Job: carry a hydraulic steering motor under a steel deck and let the fitter tension its chain. Take the motor's axis as datum, with "along" meaning the direction of the chain.

The motor stands upright and comes down through an opening in the deck, 170 mm across and 200 mm along. Its flange is 144 mm square and 18 mm thick, with a 125 mm spigot 10 mm long and four 13.5 mm holes on a 160 mm circle at 45°. Its shaft continues down to the sprocket.

The deck has four M16 threads in its underside, 115 mm either side of the axis and 50 mm before and behind it. The motor must be able to shift 40 mm in all along the chain.

At peak the motor gives 1,030 N m and the chain pulls 12.9 kN. The place is dusty and is reached from below. We build six a year.

The plate has to slide when loose and hold by friction when tight. Four M16 bolts with about 100 kN each clamp it to the deck. At a friction of 0.1 they hold 40 kN, three times the chain's pull. But the motor's torque also tries to turn the plate: each bolt, 125 mm from the axis, takes 2.1 kN from it besides 3.2 kN of the pull. That is up to 5.3 kN against the 10 kN that one bolt holds, so the plate stays put with a margin of 1.9.

It is cut from 15 mm S355 plate, 300 × 200 mm. Four slots 19 mm wide run along the chain, with 40 mm between their end centres, which gives the whole adjustment. They end 20.5 mm from the plate's edge, so the plate stays closed round them. An M16 washer of 30 mm bridges each slot with 5.5 mm on either side.

The middle hole is 127 mm for the 125 mm spigot. A cut edge is good enough there, since the chain is set by hand anyway. The motor's screws come from above into four tapped M12 holes, so no nuts hang down near the chain. An M12 × 30 screw through the 18 mm flange engages 12 mm of the plate.

The part in build123d (millimetres):

```python
"""Motor plate. Carries the steering motor under the deck, and slides to take up the chain."""

from build123d import *

SIDES = (1, -1)
CUT_PLAY = 2  # on the diameter of a cut hole that takes a bolted spigot
STEER_MOTOR_BOLTS = (80, 4, 45)
STEER_SPIGOT = 125
MOTOR_PLATE, MOTOR_PLATE_BOLTS, CHAIN_TAKE_UP = (300, 200, 15), [(s * 115, y) for s in SIDES for y in (-50, 50)], 40
UP = (Align.CENTER, Align.CENTER, Align.MIN)

with BuildPart() as plate:
    Box(*MOTOR_PLATE, align=UP)
    Hole((STEER_SPIGOT + CUT_PLAY) / 2)
    with PolarLocations(*STEER_MOTOR_BOLTS):
        Hole(12 / 2)
    with BuildSketch(), Locations(*MOTOR_PLATE_BOLTS):
        SlotCenterToCenter(CHAIN_TAKE_UP, 19, rotation=90)
    extrude(amount=MOTOR_PLATE[2], mode=Mode.SUBTRACT)

result = plate.part
```
